- A level arm that slides 550 mm through a robot's carriage and carries a spray gun at one end.
- Datum: the gun's axis. A holder 42 mm across turns there, beside the arm's end, which gets a 3 mm cap.
- The gun's bracket has M5 screws 52 to 112 mm from the datum, in two rows 20 mm apart on the front face.
- V-edged wheels run above and below, 10 mm behind the arm's middle. Their edges are 5.5 wide with 45 degree flanks.
- Farthest out, the gun hangs 946 mm beyond the last lower wheel. Gun, holder and reserve weigh 1 kg; droop up to 3 mm is acceptable.
- Belt anchor, chain shelf and tail plate fix along the arm, the farthest screw at 1,381 mm.
- A 5 mm pin locks the arm for carrying, at 881 mm, in the middle of the front face.
- Paint mist; 20 a year.

Wheel tracks, screw rows 20 mm apart and fittings all along the arm point to one thing: slotted profile with two slots a side at 20 mm pitch. The wheels run in the slots' bevelled mouths, so the arm is its own rail.

I take 40 × 40 aluminium profile. Its top and bottom skins alone give about 28,000 mm⁴. With 9.8 N at 946 mm the gun sinks 1.4 mm, and the profile's own weight adds 0.5, so it stays under the 3 mm.

It starts 31 mm from the gun's axis, which leaves 7 mm between the end cap and the turning holder. At 1,400 long it ends 50 mm beyond the last screw, and the tail balances part of the gun's side.

The only machining is a 5.3 mm hole for the locking pin, 850 mm from the gun's end, through the front wall between the slots.

CAD program (FreeCAD, mm):

```python
"""Boom. It stands along z with its gun end at z = 0, 31 mm from the gun's axis. Its front face is at +y, so the locking pin's hole runs in toward -y, and +x is up on the robot.
BOOM_ENDS and PARK_X count from a point 660 mm along the arm."""

import FreeCAD as App
import Part
from FreeCAD import Vector

FRONT = Vector(0, -1, 0)
UP = Vector(0, 0, 1)
CELL, SLOT, BEVEL, LIP = 20, 6.4, 1.3, 1.8
ROOM, DEPTH, WALL, WEB = 5.5, 6.5, 1.4, 1
CORE, CORNER = 4.2, 1.5
BOOM = 40
BOOM_ENDS = (-660, 740)
PARK_X = 190
PARK_HOLE = 5.3


def rods(points, d, length, axis=UP):
    """Round bars that start at the points: the holes that are taken out of a piece."""
    return [Part.makeCylinder(d / 2, length, Vector(*p), axis) for p in points]


def prism(half, x, y, length):
    """A bar along z from one half of its outline, which is mirrored across its own middle and set at x, y."""
    outline = half + [(-px, py) for px, py in reversed(half)]
    points = [Vector(x + px, y + py, 0) for px, py in outline]
    return Part.Face(Part.makePolygon(points + points[:1])).extrude(UP * length)


def sawn(length):
    """A slotted profile of 2 by 2 cells: T-slots with V mouths, a core hole in each cell, and hollows between the cells. This arm's corners are solid."""
    h, floor = CELL / 2, CELL / 2 - DEPTH
    slot = [(SLOT / 2 + BEVEL, h), (SLOT / 2, h - BEVEL), (SLOT / 2, h - LIP), (ROOM, h - LIP), (ROOM, ROOM + WEB), (floor - WEB, floor)]
    side = h - ROOM - WEB
    hollow = [(side, h - WALL), (side, ROOM), (DEPTH, floor - WEB), (DEPTH, WEB - floor), (side, -ROOM), (side, WALL - h)]

    bar = Part.makeBox(BOOM, BOOM, length, Vector(-BOOM / 2, -BOOM / 2, 0))
    bar = bar.makeFillet(CORNER, [e for e in bar.Edges if e.Length > BOOM + 1])

    one_side = [prism(slot, -h, h, length), prism(slot, h, h, length), prism(hollow, 0, h, length)]
    cuts = [p.rotated(Vector(0, 0, 0), UP, turn) for turn in (0, 90, 180, 270) for p in one_side]
    cuts.append(Part.makeBox(2 * DEPTH, 2 * DEPTH, length, Vector(-DEPTH, -DEPTH, 0)))
    cuts += rods([(x, y, 0) for x in (-h, h) for y in (-h, h)], CORE, length)
    return bar.cut(cuts).removeSplitter()


PARK_SEAT = (0, BOOM / 2, PARK_X - BOOM_ENDS[0])

boom = sawn(BOOM_ENDS[1] - BOOM_ENDS[0])
boom = boom.cut(rods([PARK_SEAT], PARK_HOLE, WALL + 1, FRONT)).removeSplitter()

result = boom
Part.show(result)
```
